- Carries a drone's camera on four rubber balls.
- Datum: the pan axis, at the plate's underside.
- Below, four damping balls, 15 mm across, support it at (±44, ±27), each with an M3 screw from above.
- The camera's housing, a printed nylon tube 72 mm across, hangs from it by four M3 screws on a 62 mm circle, at 45° to the axes, and passes down through a ring with a 78 mm hole.
- If a ball tears, the camera must not fall through that ring.
- Cables pass through the middle to a plug of 18 × 7 mm (x × y) under the drone's belly. The plug is centred at (0, -14) and reaches down into the plate's opening.
- From the datum up, 7.5 mm is free, for the plate and its screw heads together. Four screw heads under the belly reach 1.4 mm down into it, at (±21, -11) and (±21, -29).
- Load: 1 kg, at up to 20 g in a landing.
- 50 a year.

With 7.5 mm of height and only holes to join, a flat laser-cut sheet does the job: 6061-T6, 100 × 66 mm, 2 mm thick. With 1.65 mm screw heads it leaves nearly 4 mm above for movement.

The 100 mm length also secures the camera, because the plate cannot drop through a 78 mm hole while it lies flat across it. Nor can it tip and slip through: the housing stands in the hole, and from the housing's far side to the plate's end is 36 + 50 = 86 mm.

A 48 mm opening passes the cables and their plug, whose farthest corner is 19.7 mm from the axis; that leaves 4.3 mm for sway. Two slots of 38 × 13 mm lighten the ends and leave 7.5 mm of metal beside the opening.

At 20 g each ball pushes with 49 N, 22 mm outboard of the nearest housing screw. About 20 mm of width is left at that screw, so the sheet sees roughly 80 MPa there, under a third of its yield.

The metal beside the opening sets the thickness. Between the housing's screws only 9 mm is left on each side, and in a 1.5 mm sheet the same bending would give 49 × 22 / (9 × 1.5² / 6) = 320 MPa, over the yield of about 275 MPa. The housing's rim takes some of that, but thin printed nylon is no support to count on. At 2 mm the sheet sees 49 × 22 / (9 × 2² / 6) = 180 MPa, about two thirds of its yield.

CAD program (build123d, mm):

```python
"""Gimbal plate."""

import math
from build123d import *

CLEAR = {2: 2.4, 2.5: 2.9, 3: 3.4, 4: 4.2, 6: 6.4}
DAMPERS = (88, 54)
GIMBAL_PLATE_T = 2  # 1.5 would yield beside the opening in a hard landing
GIMBAL_PLATE_SIZE = (100, 66)
GIMBAL_PLATE_HOLE = 48
HOUSING_PCD = 62


def grid(span, centre=(0, 0)):
    return [(centre[0] + i * span[0] / 2, centre[1] + j * span[1] / 2) for i in (-1, 1) for j in (-1, 1)]


def polar(radius, angle):
    return radius * math.cos(math.radians(angle)), radius * math.sin(math.radians(angle))


def circle_of(count, diameter, start=0):
    return [polar(diameter / 2, start + 360 * k / count) for k in range(count)]


def punch(d, points):
    with Locations(*points):
        Circle(d / 2, mode=Mode.SUBTRACT)


HOUSING_SCREWS = circle_of(4, HOUSING_PCD, 45)

with BuildPart() as plate:
    with BuildSketch():
        RectangleRounded(*GIMBAL_PLATE_SIZE, 8)
        punch(GIMBAL_PLATE_HOLE, [(0, 0)])
        with GridLocations(GIMBAL_PLATE_SIZE[0] - 24, 0, 2, 1):
            SlotOverall(38, 13, rotation=90, mode=Mode.SUBTRACT)
        punch(CLEAR[3], HOUSING_SCREWS + grid(DAMPERS))
    extrude(amount=GIMBAL_PLATE_T)

result = plate.part
```
